Needed: the worm of a positioning drive, 200 a year. Measure along its axis from the point opposite the wheel's centre, positive toward the motor.

The bronze wheel has 180 teeth of module 0.3, 20° pressure angle, tip diameter 54.6, right-hand, at 31.5 mm centre distance. One turn of the worm must move it one tooth, and the wheel must not drive back.

Two 685 bearings (5 × 11 × 5) carry it, at −20 to −15 and 16 to 21. The far one already sits in its housing when the worm is screwed in along the wheel's teeth, through Ø11 bores. The near one goes in with the worm. A ring nut with a Ø7.5 bore follows, to 26.5. A coupling with a Ø4 bore begins at 48.5, and its M2 set screw bears at 51.5.

Loads: 74 N thrust and 46 mN·m. The shop can't grind threads, and hardening would distort them.

With no thread grinding, the thread has to be finished by turning and stay as cut. I use 42CrMo4 bar sold at 30 HRC: hard enough against bronze, still turnable, and not quenched after cutting. The flanks are polished, and the journals ground true to the thread.

A 54 mm wheel at 31.5 mm leaves a 9 mm pitch diameter. One start gives a lead of 0.94 mm and a lead angle of 1.9°. Friction of 0.1 locks anything under 5.7°, so the wheel can't drive it. Worm and wheel overlap for 10.7 mm, and the thread is 12 mm long, with 0.8 mm chamfers at its ends. Its tip, Ø9.45, passes the Ø11 bores.

The far journal is Ø4.99 and slides into the waiting bearing; the near one is Ø5 for a press fit. Ø6.5 shanks form both shoulders. The Ø3.98 stub runs to 54 mm, with a flat 6 mm long and 0.5 mm deep for the set screw. Torsion there is about 4 MPa.

The part in CadQuery (millimetres):

```python
"""Worm."""

import math
import cadquery as cq

EDGE = 0.5
LEAD_IN = 0.3
FIT = 0.02  # a pilot is this much under its bore
MODULE = 0.3
PRESSURE = 20
WORM_PD = 9
TIP_ROOM = 0.15
LEAD = math.pi * MODULE
WORM_OD, WORM_ROOT, WORM_L, WORM_PHASE = WORM_PD + 2.5 * MODULE - 2 * TIP_ROOM, WORM_PD - 2 * MODULE - 2 * TIP_ROOM, 12, 27
SMALL_D = 5
SMALL_W = 5
FAR_JOURNAL_D = SMALL_D - 0.01  # g5: it slides into its bearing as the worm is screwed in along the wheel's teeth
FAR_SEAT, NEAR_SEAT, SHANK_D = 15, 16, 6.5  # the worm's shoulders, from the mesh
STUB_D, STUB_END, FLAT, FLAT_L = 4, 54, 0.5, 6


def chamfered(corners):
    """The points (r, z) of a turned section whose corners are (r, z) or (r, z, chamfer)."""
    points = []
    for k, (r, z, *c) in enumerate(corners):
        for other in (corners[k - 1], corners[(k + 1) % len(corners)]) if c else ():
            share = c[0] / math.dist((r, z), other[:2])
            points.append((r + (other[0] - r) * share, z + (other[1] - z) * share))
        points += [] if c else [(r, z)]
    return points


def section(corners):
    """The half section of a piece that is turned about Z."""
    return cq.Workplane("XZ").polyline(chamfered(corners)).close()


WORM_SECTION = [(0, -FAR_SEAT - SMALL_W), (FAR_JOURNAL_D / 2, -FAR_SEAT - SMALL_W, EDGE), (FAR_JOURNAL_D / 2, -FAR_SEAT), (SHANK_D / 2, -FAR_SEAT), (SHANK_D / 2, -WORM_L / 2),
                (WORM_OD / 2, -WORM_L / 2, 0.8), (WORM_OD / 2, WORM_L / 2, 0.8), (SHANK_D / 2, WORM_L / 2), (SHANK_D / 2, NEAR_SEAT), (SMALL_D / 2, NEAR_SEAT),
                (SMALL_D / 2, NEAR_SEAT + SMALL_W + 1, LEAD_IN), ((STUB_D - FIT) / 2, NEAR_SEAT + SMALL_W + 1), ((STUB_D - FIT) / 2, STUB_END, LEAD_IN), (0, STUB_END)]


def groove_width(d):
    """Of the worm's thread, at diameter d."""
    return LEAD / 2 + (d - WORM_PD) * math.tan(math.radians(PRESSURE))


turns, over = math.ceil(WORM_L / 2 / LEAD) + 1, WORM_OD + 0.2
start = LEAD * (WORM_PHASE / 360 - turns)
flanks = [(d / 2, start + side * groove_width(d) / 2) for d, side in ((WORM_ROOT, -1), (over, -1), (over, 1), (WORM_ROOT, 1))]
path = cq.Wire.makeHelix(LEAD, LEAD, WORM_PD / 2, center=cq.Vector(0, 0, start))
groove = section(flanks).sweep(path, isFrenet=True)

worm = section(WORM_SECTION).revolve(360, (0, 0, 0), (0, 1, 0))
for k in range(2 * turns):
    worm = worm.cut(groove.translate((0, 0, k * LEAD)))
worm = worm.cut(  # for the coupling's set screw
    cq.Workplane("XY")
    .box(STUB_D, STUB_D, FLAT_L, centered=(True, False, False))
    .translate((0, FLAT - STUB_D / 2 - STUB_D, STUB_END - FLAT_L))
)

result = worm
```
